Inside a patrol robot, one shelf carries the computer, router, network switch and control board, about 1.5 kg together, above the drive motors. It rests on four rubber buffers with M4 threads 4.5 mm deep.

Positions are in mm from the centre of the buffers, x to the left and y to the rear:

- buffers (±170, ±67)
- computer, M4: (−183, 0) and (−9, 0)
- router, M4: (8, −41) and (110, −41)
- switch, M4: (8, 37) and (110, 37)
- control board, M3 posts: (128, ±70) and (184, ±70)

The units are fitted from above, with no access below. Bare solder joints lie 10 mm over the shelf. Free room is x ±196, between the stud ends in the side plates, and y −100 to +90. Expect shocks of 5 g. Build rate: 100 robots a year.

With no access from below, every unit needs a thread in the shelf itself, and the open solder side of the control board makes an insulator welcome. Phenolic laminate gives both. At 8 mm it holds an M4 thread two diameters deep, without inserts or nuts.

The plate is 384 × 172 mm, which leaves 8 mm outside the outermost board posts. Taken as a beam over the 340 mm between buffers, with all 15 N in the middle and 7 GPa, it sags 0.24 mm, and about 1.2 mm at 5 g. Ribs are not needed.

It is routed from sheet in one outline with 8 mm corners, and the holes are tapped in a jig. The four buffer holes are 4.5 mm clearance holes; an M4 × 12 screw passes the 8 mm plate and leaves 4 mm in the buffer's thread.

The part in build123d (millimetres):

```python
"""Shelf. The origin is the robot's, on the ground: 17 ahead of the buffers' centre and 356 below the shelf's top."""

from build123d import *

RAIL_Y = (-50, 84)
RAIL_Z = 333
BUFFER_X = 170
BUFFER_H = 15
SHELF_X, SHELF_Y, SHELF_T = 192, (-72, 100), 8
SHELF_Z = RAIL_Z + BUFFER_H + SHELF_T
LUG = 7
COMPUTER, ROUTER, SWITCH = (160, 115, 46, 1, 5), (88, 60, 24, 2, 2), (88, 60, 24, 2, 4)
COMPUTER_AT, ROUTER_AT, SWITCH_AT = (-96, 17), (59, -24), (59, 54)
BOARD_EDGE = 5
CONTROL_AT, CONTROL_SIZE = (156, 17), (66, 150)
SUB = Mode.SUBTRACT
DOWN = (0, 0, -1)
SIDES = (1, -1)  # left, right
ON_FLOOR = (Align.CENTER, Align.CENTER, Align.MIN)
CLEAR = {2: 2.4, 3: 3.4, 4: 4.5, 5: 5.5, 6: 6.6, 8: 9}


def grid(dx, dy, z=0):
    return [Pos(i * dx / 2, j * dy / 2, z) for i in SIDES for j in SIDES]


def outline(points, plane=Plane.XY):
    """A sketch through corners (u, v), (u, v, radius) or (u, v, -chamfer)."""
    with BuildSketch() as sketch:
        Polygon(*[p[:2] for p in points], align=None)
        for u, v, size in (p for p in points if len(p) > 2):
            (fillet if size > 0 else chamfer)(sketch.vertices().sort_by_distance((u, v, 0))[0], abs(size))
    return plane * sketch.sketch


def rounded(x0, x1, y0, y1, radius, plane=Plane.XY):
    return outline([(x0, y0, radius), (x1, y0, radius), (x1, y1, radius), (x0, y1, radius)], plane)


def level(z):
    return Plane.XY.offset(z)


def rod(d, z0, z1, places=(Pos(),), mode=Mode.ADD):
    with Locations(*[p * Pos(0, 0, min(z0, z1)) for p in places]):
        Cylinder(d / 2, abs(z1 - z0), align=ON_FLOOR, mode=mode)


def drill(places, d, depth):
    """Holes that run down from each place."""
    rod(d, -depth, 0.5, places, SUB)


COMPUTER_ON, ROUTER_ON, SWITCH_ON = (Pos(*at, SHELF_Z) for at in (COMPUTER_AT, ROUTER_AT, SWITCH_AT))
CONTROL_ON = Pos(*CONTROL_AT, SHELF_Z)
BUFFERS = [Pos(s * BUFFER_X, y, RAIL_Z) for s in SIDES for y in RAIL_Y]


def lugs(unit, on=Pos()):
    """The two screw places of a boxed unit."""
    return [on * Pos(s * (unit[0] / 2 + LUG), 0, 0) for s in SIDES]


def board_posts(size, on=Pos()):
    return [on * p for p in grid(size[0] - 2 * BOARD_EDGE, size[1] - 2 * BOARD_EDGE)]


with BuildPart() as shelf:
    extrude(rounded(-SHELF_X, SHELF_X, *SHELF_Y, 8, level(SHELF_Z)), SHELF_T, dir=DOWN)
    drill([p * Pos(0, 0, BUFFER_H + SHELF_T) for p in BUFFERS], CLEAR[4], SHELF_T)
    drill(lugs(COMPUTER, COMPUTER_ON) + lugs(ROUTER, ROUTER_ON) + lugs(SWITCH, SWITCH_ON), 4, SHELF_T)
    drill(board_posts(CONTROL_SIZE, CONTROL_ON), 3, SHELF_T)

result = shelf.part
```
